- Carries one lower edge of a heavy unit in a rack bay. Used in pairs, left and right, three pairs to a machine: 120 a year.
- Depths are from the bay's front. The posts' inner faces are 486 mm apart; the front post spans depth 0 to 20, the rear post 580 to 630. A rack rail fills depth 3 to 6 beside the front post.
- The units are 420 to 430 wide, centred in the bay, and lie between depths 3 and 340.
- Two of the three units are held from below by 3.5 mm screws with washers 12 across. The screws stand 42 from the post's face, at depths 125 and 260.
- One of these units must be able to shift 1.5 mm any way before its screws are tightened.
- Heaviest unit: 11 kg, so 11 × 9.81 / 2 = 54 N on each side.

The part has to bridge two posts and put a ledge under a unit that stops about 30 mm short of them. An angle folded from 3 mm S235 does both, and the laser cuts its holes in the same step as its outline.

The upright leg is 616 mm long. It starts at depth 7, 1 mm behind the rack rail, and laps the front post by 13 mm and the rear post by 43 for welding. The shelf is 52 mm wide, which puts 24 mm under a 430 mm unit and 19 under a 420 mm one. It is 420 mm long and starts at depth 105.

The screw holes are 7 mm, so a 3.5 mm screw can move 1.75 mm any way, and the washer still covers the hole. Both holes are repeated in mirror image, so one part fits left and right.

With 54 N on the shelf's edge over 150 mm of length, the fold sees 54 × 49 / (150 × 3² / 6) = 12 MPa.

The model, in CadQuery:

```python
"""Shelf angle. x = 0 lies at depth 315, y points up in the bay, and z runs inward from the posts' inner face.

Its upright leg lies on z = 0; the shelf's top is at y = 0.
"""

import cadquery as cq

OPENING = 486
DEPTH = 630
SHELF_W, SHELF_H, SHELF_T, SHELF_L, SHELF_RELIEF = 52, 36, 3, 616, 98
SHELF_SCREW_X, SHELF_SCREWS_Y, SHELF_HOLE = 201, (125, 260), 7  # the wide holes let a unit shift before its screws are tightened

# The full-length sheet stops where the bend begins
sheet = (
    cq.Workplane("XY", origin=(0, -SHELF_H, 0))
    .box(SHELF_L, SHELF_H - 2 * SHELF_T, SHELF_T, centered=(True, False, False))
)

# The folded section, inner radius SHELF_T, between the reliefs
folded = (
    cq.Workplane("YZ")
    .moveTo(-SHELF_H, 0)
    .lineTo(-2 * SHELF_T, 0)
    .tangentArcPoint((0, 2 * SHELF_T), relative=False)
    .lineTo(0, SHELF_W)
    .lineTo(-SHELF_T, SHELF_W)
    .lineTo(-SHELF_T, 2 * SHELF_T)
    .tangentArcPoint((-2 * SHELF_T, SHELF_T), relative=False)
    .lineTo(-SHELF_H, SHELF_T)
    .close()
    .extrude(SHELF_L / 2 - SHELF_RELIEF, both=True)
)

holes = (
    cq.Workplane("XZ")
    .pushPoints([(side * (y - DEPTH / 2), OPENING / 2 - SHELF_SCREW_X) for y in SHELF_SCREWS_Y for side in (-1, 1)])
    .circle(SHELF_HOLE / 2)
    .extrude(SHELF_T)
)

result = sheet.union(folded).cut(holes)
```
